The upper end of a reciprocating yoke needs guiding in a cryocooler that makes 72 strokes of 20 mm a minute. Datum is the yoke's top face, which has an M6 thread 10.5 mm deep. Above it is a fixed PEEK bush, 11 mm long with a 10.02 mm bore. With the yoke at its lowest the bush spans 26.5 to 37.5 mm from the datum, and a closed roof lies at 61.5 mm; at the top of the stroke all three are 20 mm nearer. Gas above the bush has no other way out than past this part. It is fitted from above through an M20 hole, with nothing to grip from the side. Side load is about 35 N, in dry helium without oil, for 10,000 hours. Make 400 a year.

Two limits fix the length. At the bottom of the stroke the rod must still fill the bush, up to 37.5 mm; at the top it must miss the roof at 41.5 mm. At 39.5 mm it has 2 mm to spare both ways.

The diameter is 9.94 mm, for 0.08 mm of running clearance. The rod is turned from 42CrMo4, induction hardened and ground, since it runs dry on filled plastic.

A rod that filled the bush would pump the gas trapped under the roof. A flat 1 mm deep along its whole length opens about 3.9 mm², and the gas then moves at only some 1.4 m/s at mid-stroke. A slot 1.5 mm wide in the top takes a screwdriver from above. The M6 stud is 9 mm long, so the shoulder seats before the thread bottoms.

The part in CadQuery (millimetres):

```python
"""Guide rod."""

import cadquery as cq

EDGE = 0.5
SLIP = 0.06
PITCH = {3: 0.5, 4: 0.7, 5: 0.8, 6: 1, 10: 1, 14: 1.5, 16: 1, 20: 1.5, 34: 1.5}
ROD_D = 10
ROD_M = 6
ROD_STUB = 9
GUIDE_L, GUIDE_FLAT, GUIDE_SLOT = 39.5, 4, 1.5  # the flat vents the space under the roof; the slot takes a screwdriver


def stud(m, root, tip):
    """A male thread with a relief at its shoulder and a chamfer at its tip."""
    step = PITCH[m] if tip > root else -PITCH[m]
    core = m / 2 - 0.75 * PITCH[m]
    return (
        cq.Workplane("XZ")
        .polyline([
            (0, root),
            (core, root),
            (core, root + 2 * step),
            (m / 2, root + 2 * step),
            (m / 2, tip - 0.75 * step),
            (core, tip),
            (0, tip),
        ])
        .close()
        .revolve(360, (0, 0, 0), (0, 1, 0))
    )


flat = cq.Workplane("XY").box(
    ROD_D, 2 * ROD_D, GUIDE_L, centered=(False, True, False)
).translate((GUIDE_FLAT, 0, 0))
slot = cq.Workplane("XY", origin=(0, 0, GUIDE_L)).box(2 * ROD_D, GUIDE_SLOT, 2 * GUIDE_SLOT)

result = (
    cq.Workplane("XY")
    .circle((ROD_D - SLIP) / 2)
    .extrude(GUIDE_L)
    .faces(">Z")
    .edges()
    .chamfer(EDGE)
    .union(stud(ROD_M, 0, -ROD_STUB))
    .cut(flat)
    .cut(slot)
)
```
